Design the rear cap that keeps coolant off a servo motor's encoder and lets its lead out. From the rim, rearward: a 52.97 mm spigot with an O-ring enters 4 mm; four M3 screws on a 62 mm circle, from 57° (counterclockwise from the right, seen from behind), thread into the plate in front, the motor's rear shield; four screw heads, 5.5 mm wide and 3 mm high, stand at 33° on the same circle. A key for the motor's four M5 mounting bolts, on a 70 mm circle at 45°, must pass the cap's corners. Inside are a 43 mm board up to 17.6 mm, a socket to 21.8 mm and looped wires to 26 mm. The 6.5 mm lead, with a plug of 7.5 × 2.8 mm that must pass through, leaves at the top and forward over a box that is 43.5 mm above the axis. A bush of 10.5 mm, a 9.8 mm flared ferrule and a 22.5 × 12 × 2.5 mm clamp with M2 × 6 screws 16.8 mm apart hold it. Stay within 43 mm of length and 50 mm of the axis. 50,000 a year.

A closed cap with pockets and a slanting outlet suits die casting; A380 also takes the clamp's threads. The rim is bored to 53 mm, 4.5 mm deep, for the spigot.

Square shoulders 18 mm long carry the M3 screws. Behind them a round back reaches 29 mm with a 2.5 mm roof, which clears the looped wires. Pockets 3.6 mm deep sit over the four screw heads, and cores behind them lighten the lobes.

The lead leaves square to a ramp that rises 35° to the rear, so it points up and forward over the box. Its way in is 8.4 mm wide, because the plug measures 8.0 mm across its corners. In front of that lies a 10 mm seat, 3.5 mm deep, which squeezes the bush by 0.25 mm on the radius and ends in a cone for the ferrule's flare. Two M2 holes take the clamp. Drilled 7 mm deep, they break into the ramp's two lightening cores at about 4.5 mm; the screws reach only 3.5 mm in, so their thread is whole, but longer ones would gain little.

CAD program (build123d, mm):

```python
"""Encoder cover."""

import math
from build123d import *

FRAME = 60
NOTCH_AT = 19.8  # the corners are notched from here out, so that a key reaches the mounting bolts
NOTCH_R = 6
LOBE_R = 1.5
SCREW_PCD = 62
SCREW_ANGLE = 33  # the shields' screws, as a pinwheel
COVER_ANGLE = 90 - SCREW_ANGLE  # the encoder cover's screws take the other lobes
M3_CLEAR = 3.4
LEAD_IN = 0.5
STOCK = 0.5  # left on the die castings for the lathe
DRAFT = 1.5
CAST_R = 0.5  # inside corners of the die castings
SPIGOT_L = 4
POCKET_W = 6.6
HOUSING_END = 72
REAR_T = 4.5
REAR_END = HOUSING_END + REAR_T
COVER_BORE = 53
COVER_L = 18
BODY_L = 105.5  # to the end of the round back; like HOUSING_END and REAR_END, from the motor's flange face
BACK_D, BACK_WALL, BACK_SLOPE = 54.6, 2.5, 15
RELIEF_POCKET = 3.6  # room for the heads of the rear shield's screws
CORING_D = 4.4
RAMP_ANGLE, RAMP_L, RAMP_MID = 35, 17.2, 10.5  # from the cover's rim
CLAMP_W = 22.5
CLAMP_PITCH = 16.8
M2 = 2
CLAMP_TAP = 7
GLAND_D, GLAND_DEPTH, OUTLET_D, OUTLET_L = 10, 3.5, 8.4, 19  # the inner plug passes through
GLAND_CONE = 31  # the seat's slope presses the bush onto the lead
RAMP_CORE_X, RAMP_CORE_Z = 7.4, 5.5  # two cores lighten the ramp from behind
PRECAST_D, PRECAST_Z, PRECAST_FLOOR, PRECAST_STOCK = 7, 9, 27.6, 0.3  # the outlet as it is cored
STANDING = (Align.CENTER, Align.CENTER, Align.MIN)


def polar(radius, angle):
    return radius * math.cos(math.radians(angle)), radius * math.sin(math.radians(angle))


def lean(depth, angle=DRAFT):
    return depth * math.tan(math.radians(angle))


def half_section(points):
    """A closed (radius, z) outline, to be revolved about z."""
    with BuildSketch(Plane.XZ) as section:
        Polygon(*points, align=None)
    return section.sketch


def body_outline():
    """The 60 square with its four notched corners."""
    with BuildSketch() as outline:
        Rectangle(FRAME, FRAME)
        with GridLocations(FRAME + 2 * NOTCH_AT, FRAME + 2 * NOTCH_AT, 2, 2):
            RectangleRounded(FRAME, FRAME, NOTCH_R, mode=Mode.SUBTRACT)
        fillet([v for v in outline.vertices() if max(abs(v.X), abs(v.Y)) > FRAME / 2 - 0.01], LOBE_R)
    return outline.sketch


def screw_pockets(z):
    """Four pockets for M3 cap heads, each open to the nearest side."""
    with BuildSketch(Plane.XY.offset(z)) as pockets:
        x, y = polar(SCREW_PCD / 2, SCREW_ANGLE)
        with PolarLocations(0, 4):
            with Locations((x + POCKET_W / 2, y)):
                SlotCenterToCenter(POCKET_W, POCKET_W)
    return pockets.sketch


def rims(part, *places):
    """The whole circles about the axis that lie nearest each (radius, z)."""
    circles = [e for e in part.edges().filter_by(GeomType.CIRCLE) if e.is_closed]
    return [min(circles, key=lambda e: math.dist((e.radius, e.arc_center.Z), place)) for place in places]


def ramp_plane():
    """The seat of the encoder clamp in the cover's coordinates: its z points out along the lead."""
    along, rise = polar(1, RAMP_ANGLE)
    return Plane((0, FRAME / 2 + RAMP_MID * rise, RAMP_MID * along), (1, 0, 0), (0, along, -rise))


COVER_TOP = BODY_L - REAR_END
COVER_WAIST = COVER_L - BACK_WALL
BACK_R = BACK_D / 2 - lean(COVER_TOP - COVER_L, BACK_SLOPE)


def outlet_hole(stock=0):
    """The bush's seat and the way in, about the ramp's z."""
    seat, way = GLAND_D / 2 - stock, OUTLET_D / 2 - stock
    cone = GLAND_DEPTH + lean(seat - way, GLAND_CONE)
    with BuildPart() as hole:
        revolve(half_section([(0, 0), (seat, 0), (seat, stock - GLAND_DEPTH), (way, stock - cone), (way, -OUTLET_L), (0, -OUTLET_L)]), Axis.Z)
    return ramp_plane() * hole.part


def cover_precast():
    """A pin from above, cut to lie inside the slanting outlet, so that the drills leave the seat whole."""
    with BuildPart() as pin:
        with BuildSketch(Plane.XZ.offset(-FRAME / 2 - RAMP_MID)):
            with Locations((0, PRECAST_Z)):
                Circle(PRECAST_D / 2)
        extrude(amount=FRAME / 2 + RAMP_MID - PRECAST_FLOOR, taper=2)
        add(outlet_hole(PRECAST_STOCK), mode=Mode.INTERSECT)
    return pin.part


def cover_room():
    bore, roof = COVER_BORE / 2 - STOCK, COVER_TOP - BACK_WALL
    with BuildPart() as room:
        revolve(half_section([(0, -2 * STOCK), (bore, -2 * STOCK), (bore - lean(COVER_WAIST), COVER_WAIST),
                              (BACK_R - BACK_WALL + lean(BACK_WALL, BACK_SLOPE), roof), (0, roof)]), Axis.Z)
        fillet(room.edges().filter_by(GeomType.CIRCLE).filter_by_position(Axis.Z, COVER_WAIST, roof), 1.5)
    return room.part


def cover_pockets():
    """Over the heads of the rear shield's screws; the lobes behind them are cored out."""
    deep = COVER_WAIST - RELIEF_POCKET
    with BuildPart() as pockets:
        for pocket in screw_pockets(RELIEF_POCKET).faces():
            extrude(-pocket, RELIEF_POCKET + 2 * STOCK, taper=-3)
        fillet(pockets.edges().group_by(Axis.Z)[-1], CAST_R)
        with Locations((0, 0, RELIEF_POCKET)):
            with PolarLocations(SCREW_PCD / 2 - STOCK, 4, SCREW_ANGLE):
                Cone(CORING_D / 2, CORING_D / 2 - lean(deep, 2), deep, align=STANDING)
    return pockets.part


def encoder_cover_casting():
    """z = 0 is the rim."""
    along, rise = polar(RAMP_L, RAMP_ANGLE)
    crest = FRAME / 2 + rise
    with BuildPart() as ramp:
        with BuildSketch(Plane.YZ):
            Polygon((BACK_R, 0), (FRAME / 2, 0), (crest, along), (BACK_R, along + lean(crest - BACK_R, RAMP_ANGLE)), align=None)
        extrude(amount=CLAMP_W, both=True)
        with BuildSketch():
            with Locations((0, FRAME / 2)):
                Rectangle(CLAMP_W + 2 * lean(RAMP_L, 1), FRAME / 2)
        extrude(amount=COVER_TOP, taper=1, mode=Mode.INTERSECT)
    with BuildPart() as casting:
        extrude(body_outline(), COVER_L, taper=1)
        fillet(casting.edges().group_by(Axis.Z)[-1], 0.8)
        extrude(body_outline(), -2 * STOCK)
        revolve(half_section([(0, COVER_L), (BACK_D / 2, COVER_L), (BACK_R, COVER_TOP), (0, COVER_TOP)]), Axis.Z)
        fillet(casting.edges().group_by(Axis.Z)[-1], 3)
        fillet(rims(casting, (BACK_D / 2, COVER_L)), 0.8)
        add(ramp.part)
        add([cover_room(), cover_pockets(), cover_precast()], mode=Mode.SUBTRACT)
        deep = COVER_TOP - RAMP_CORE_Z
        with Locations((0, FRAME / 2, RAMP_CORE_Z)):
            with GridLocations(2 * RAMP_CORE_X, 0, 2, 1):
                Cone(CORING_D / 2 - STOCK, CORING_D / 2 - STOCK + lean(deep, 2), deep, align=STANDING, mode=Mode.SUBTRACT)
    return casting.part


bore, depth = COVER_BORE / 2, SPIGOT_L + STOCK
with BuildPart() as cover:
    add(encoder_cover_casting())
    revolve(half_section([(0, -2), (FRAME, -2), (FRAME, 0), (bore + LEAD_IN, 0), (bore, 2 * LEAD_IN), (bore, depth), (0, depth)]),
            Axis.Z, mode=Mode.SUBTRACT)
    with PolarLocations(SCREW_PCD / 2, 4, COVER_ANGLE):
        Hole(M3_CLEAR / 2)
    add(outlet_hole(), mode=Mode.SUBTRACT)
    with BuildSketch(ramp_plane()):
        with GridLocations(CLAMP_PITCH, 0, 2, 1):
            Circle(M2 / 2)
    extrude(amount=-CLAMP_TAP, mode=Mode.SUBTRACT)

result = cover.part
```
